Each tube of a six-place centrifuge stands in a removable holder that catches leaks and is then soaked in bleach or autoclaved at 121 °C. The tube is a conical 15 ml one, 16.9 mm wide, with a cap up to 23.5 mm wide that starts 109 mm above its tip; the rotor gives a hole 20.6 mm wide, square on its outer side, with a flat land round it, 23.8 mm across, and a round trough on the outer side that runs to 70 mm below that land, with room for 110 mm below the land. At top speed the holder passes 260 N along its axis to the land and 280 N sideways to the seat. The yearly need is 60,000, all of equal mass.

Polypropylene stands both bleach and 121 °C, and it moulds cheaply at 60,000 a year.

A collar, 24 mm wide and 3.5 mm thick, hangs on the land. Shear at its root averages 260 / (π × 20.4 × 3.5) = 1.2 MPa, and the 1.45 mm wall below it pulls at about 3 MPa.

The bore is 107 mm deep, so the tube stands on its tip with its cap 2 mm clear of the collar. If the cap landed first, it would carry the tube's load. The bottom follows the tube's cone for 21 mm and ends in a 2.4 mm floor.

The bore tapers from 17.5 mm to 17.2 mm to release the core, and opens to 18.6 mm at the mouth to lead the tube in. The body tapers from 20.4 mm, so it slides freely from its hole. The gate is at the tip, where the melt flows evenly round the long core and keeps it central.

CAD program (OpenSCAD, mm):

```openscad
// Sleeve, tip down. Height 0 is the collar's upper face; the rotor's land lies COLLAR_H below it.

$fn = 96;

// the tube stands on its tip, with its cap 2 clear of the collar
BORE_TOP = 17.5;
BORE_END = 17.2;
BORE_DEEP = 107;

SLEEVE_D = 20.4;
SLEEVE_WALL = 1.45;
COLLAR_D = 24;
COLLAR_H = 3.5;
MOUTH_D = 18.6;

// follows the tube's cone and carries its tip
TIP_R = 2.7;
TIP_H = 21;
TIP_FLOOR = 2.4;

inner = BORE_END / 2;
outer = BORE_END / 2 + SLEEVE_WALL;
knee = TIP_H - BORE_DEEP;
end = -BORE_DEEP - TIP_FLOOR;

// each corner is [x, y, fillet radius]
section = [
    [0, -BORE_DEEP, 0],
    [0, end, 0],
    [TIP_R + 1.2, end, 3],
    [outer, knee - 0.5, 10],
    [SLEEVE_D / 2, -COLLAR_H, 0],
    [COLLAR_D / 2, -COLLAR_H, 0.3],
    [COLLAR_D / 2, 0, 1.5],
    [MOUTH_D / 2, 0, 0.8],
    [MOUTH_D / 2 - 0.1, 0.6 - COLLAR_H, 0],
    [BORE_TOP / 2, -COLLAR_H, 0],
    [inner, knee, 10],
    [TIP_R, -BORE_DEEP, 0.8]
];

function xy(p) = [p[0], p[1]];
function unit(v) = v / norm(v);

// points of the arc of radius r that rounds corner p between a and b
function fillet(a, p, b, r, steps = 12) =
    let (
        u = unit(a - p),
        v = unit(b - p),
        half = acos(u * v) / 2,
        centre = p + unit(u + v) * r / sin(half),
        start = p + u * r / tan(half) - centre,
        from = atan2(start[1], start[0]),
        sweep = (180 - 2 * half) * sign(cross(p - a, b - p))
    )
    [for (i = [0 : steps])
        let (t = from + sweep * i / steps)
        centre + r * [cos(t), sin(t)]];

function rounded(corners) =
    let (n = len(corners))
    [for (i = [0 : n - 1])
        let (p = corners[i])
        each p[2] == 0
            ? [xy(p)]
            : fillet(xy(corners[(i + n - 1) % n]), xy(p), xy(corners[(i + 1) % n]), p[2])];

module sleeve() {
    rotate_extrude()
        polygon(rounded(section));
}

sleeve();
```
